A gantry beam carries a 705 mm linear axis on its front. Measure from the middle of its lower edge. Behind it, 30 mm wide columns stand at x = ±365, with M8 threads at z = 20, 90 and 160 and a 5 mm dowel, standing 6 mm out, at z = 55. The axis has M5 threads at x = −200, −140, 275 and 335, each at z = 82 and 128, and dowel holes at x = −170 and 305, z = 105. It arrives complete and can only be screwed on from behind. A cable tray hangs on the back by M5 screws at x = ±200, z = 162; nothing may rise above z = 180. The axis moves 11 kg, centred 150 mm in front. The beam's twist may shift the tool point, up to 345 mm below mid-height, by 0.1 mm at most. One per machine, 200 a year.

Twist governs here, not sag. The hanging mass makes 11 × 9.81 × 150 = 16,000 N mm, shared by both ends when it is in the middle. A 180 × 25 mm section of 6061 then turns about 0.13 mrad, which moves the tool point 0.05 mm. A 15 mm plate would give about 0.20 mm and fail.

The beam is milled from one block, 780 mm long, so that the faces for columns and axis are flat and parallel. Column screws sink 10 mm into the front, out of the axis's way. The eight axis screws sink 9 mm into the back, between the columns, where a key can reach them.

One column dowel enters a round hole. The other enters a slot 7 mm long, so a small error in column spacing cannot jam the joint. The axis's own dowels are pressed into reamed holes. Two M5 threads on the back take the tray.

CAD program (FreeCAD, mm):

```python
"""Bridge beam."""

import math
import FreeCAD as App
import Part
from FreeCAD import Vector

X_STROKE = 450
SLIDER_L = 146
END_L = 25
BUFFERS = (8, 30)
OVERRUN = 8
BRACKET_SEAT = 30
MOUNT_U = 23
MOUNT_VS = (85, 145)
SLIDER_V = END_L + BUFFERS[0] + OVERRUN + SLIDER_L / 2
COLUMN_X = 365
BEAM_L, BEAM_T, BEAM_Z, BEAM_SCREW_ZS, BEAM_PIN_Z = 780, 25, (1050, 1230), (1070, 1140, 1210), 1105
X_AXIS_Z, X_START = 1155, 420
TRAY_SCREW_X = 200
CLEAR = {3: 3.4, 4: 4.5, 5: 5.5, 6: 6.6, 8: 9, 10: 11}
SINK = {3: 6.5, 4: 8, 5: 9.5, 6: 11, 8: 14, 10: 18}
PITCH = {3: 0.5, 4: 0.7, 5: 0.8, 6: 1, 8: 1.25, 10: 1.5, 12: 1.75, 16: 2}
PRESS_D = 4.97
SLIP_D = 5.02
PIN_OUT = 6
PIN_SLOT = 7
Y = Vector(0, 1, 0)
BOTH = (-1, 1)


def holes(part, d, points, way, depth):
    return part.cut([Part.makeCylinder(d / 2, depth, Vector(*p), way) for p in points])


def drilled(part, d, points, way, depth):
    """Blind holes that end in the drill's point."""
    part = holes(part, d, points, way, depth)
    tip = d / 2 * math.tan(math.radians(20))
    return part.cut([Part.makeCone(d / 2, 0, tip, Vector(*p) + way * depth, way) for p in points])


def tapped(part, m, points, way, depth):
    """Blind threads, drilled three pitches deeper."""
    part = drilled(part, m - PITCH[m], points, way, depth + 3 * PITCH[m])
    return holes(part, m, points, way, depth)


def counterbored(part, m, points, way, through, sink):
    part = holes(part, CLEAR[m], points, way, through)
    return holes(part, SINK[m], points, way, sink)


def slot(length, width, point, way, depth):
    """A slot along x with round ends, extruded from the point."""
    r = width / 2
    s = length / 2 - r
    a, b = point + Vector(-s, 0, -r), point + Vector(s, 0, -r)
    c, d = point + Vector(s, 0, r), point + Vector(-s, 0, r)
    wire = Part.Wire([
        Part.LineSegment(a, b).toShape(),
        Part.Arc(b, point + Vector(length / 2, 0, 0), c).toShape(),
        Part.LineSegment(c, d).toShape(),
        Part.Arc(d, point - Vector(length / 2, 0, 0), a).toShape(),
    ])
    return Part.Face(wire).extrude(way * depth)


def base_length(stroke):
    return SLIDER_V + stroke + SLIDER_L / 2 + OVERRUN + BUFFERS[1] + BRACKET_SEAT


def mount_holes(stroke):
    return [(s * MOUNT_U, v) for end in MOUNT_VS for v in (end, base_length(stroke) - end) for s in BOTH]


def mount_pins(stroke):
    return [(0, sum(MOUNT_VS) / 2), (0, base_length(stroke) - sum(MOUNT_VS) / 2)]


X_MOUNTS, X_PINS = ([(X_START - v, X_AXIS_Z + u) for u, v in points] for points in (mount_holes(X_STROKE), mount_pins(X_STROKE)))
TRAY_SCREW_Z = BEAM_Z[1] - 18


def make_bridge_beam():
    """Its front is y = 0, and its lower edge z = 0."""
    low = BEAM_Z[0]
    part = Part.makeBox(BEAM_L, BEAM_T, BEAM_Z[1] - low, Vector(-BEAM_L / 2, 0, 0))
    part = counterbored(part, 8, [(s * COLUMN_X, 0, z - low) for s in BOTH for z in BEAM_SCREW_ZS], Y, BEAM_T, 10)
    part = holes(part, SLIP_D, [(-COLUMN_X, 0, BEAM_PIN_Z - low)], Y, BEAM_T)
    part = part.cut(slot(PIN_SLOT, SLIP_D, Vector(COLUMN_X, BEAM_T, BEAM_PIN_Z - low), -Y, PIN_OUT + 1))
    part = counterbored(part, 5, [(x, BEAM_T, z - low) for x, z in X_MOUNTS], -Y, BEAM_T, 9)
    part = holes(part, PRESS_D, [(x, 0, z - low) for x, z in X_PINS], Y, BEAM_T)
    part = tapped(part, 5, [(s * TRAY_SCREW_X, BEAM_T, TRAY_SCREW_Z - low) for s in BOTH], -Y, 10)
    return part


result = make_bridge_beam()
Part.show(result)
```
